A robot's track returns round a free wheel built from two of these discs, one at each side.

- The track's hinges are 9.2 mm apart, 17 to a full turn; their knuckles, of 1.5 mm radius and 4 mm wide, roll onto the rim.
- Each disc carries one ball bearing at its centre: 8 mm outside diameter, 3 wide, with a flange of 9.2 x 0.6 mm on the outward side. The outer ring turns with the disc and must not creep.
- Three M3 spacers, 4.7 across flats, join the discs on a 17 mm circle. Screw heads are 5.5 mm.
- Radial load: 41 N on each disc.
- The same part must serve on both sides.
- Household dust, 5 to 35 °C.
- 8,000 a year.

The rim follows from the track. Seventeen hinges at 9.2 mm lie on a radius of 25.03 mm; less the 1.5 mm knuckle, that makes a disc of 47 mm.

I cut it by laser from 2 mm 5052-H32, narrower than the 4 mm knuckles that roll on it. A laser edge is too rough and inexact for a bearing, so the centre is cut small and reamed to 8 N7, about 7.99 mm. The outer ring is pressed in up to its flange to stop it creeping. The seat is plugged during anodising, which would otherwise change its size.

Three curved windows between radii of 12.5 and 18.5 mm lighten the disc. Each spans 72 degrees and leaves a 5 mm rim. The 3.4 mm screw holes lie in line with the spokes between them, and 2.8 mm of metal remains between each hole and the bearing. The disc is flat and alike on both faces, so it fits either side of the wheel.

The part in build123d (millimetres):

```python
"""Idler disc."""

import math
from build123d import *

SHEET = 2                           # thickness of the disc
M3_CLEAR = 3.4
SPOKES = 3
WHEEL_D = 47                        # the rim, onto which the knuckles roll
IDLER_PCD, IDLER_WINDOW, IDLER_SPAN, IDLER_CORNER = 17, (12.5, 18.5), 72, 1.2
SEAT_D = 7.99


def polar(radius, degrees):
    return radius * math.cos(math.radians(degrees)), radius * math.sin(math.radians(degrees))


with BuildSketch() as window:
    Circle(IDLER_WINDOW[1])
    Circle(IDLER_WINDOW[0], mode=Mode.SUBTRACT)
    Polygon((0, 0), polar(WHEEL_D, -IDLER_SPAN / 2), polar(WHEEL_D, IDLER_SPAN / 2), align=None, mode=Mode.INTERSECT)
    fillet(window.vertices().filter_by(lambda v: abs(v.Y) > IDLER_CORNER), IDLER_CORNER)
with BuildPart() as disc:
    with BuildSketch():
        Circle(WHEEL_D / 2)
        with PolarLocations(0, SPOKES, start_angle=180 / SPOKES):
            add(window.sketch, mode=Mode.SUBTRACT)
        with PolarLocations(IDLER_PCD / 2, SPOKES):
            Circle(M3_CLEAR / 2, mode=Mode.SUBTRACT)
    extrude(amount=SHEET)
    Hole(SEAT_D / 2)                    # reamed 8 N7 for the MF84ZZ bearing

result = disc.part
```
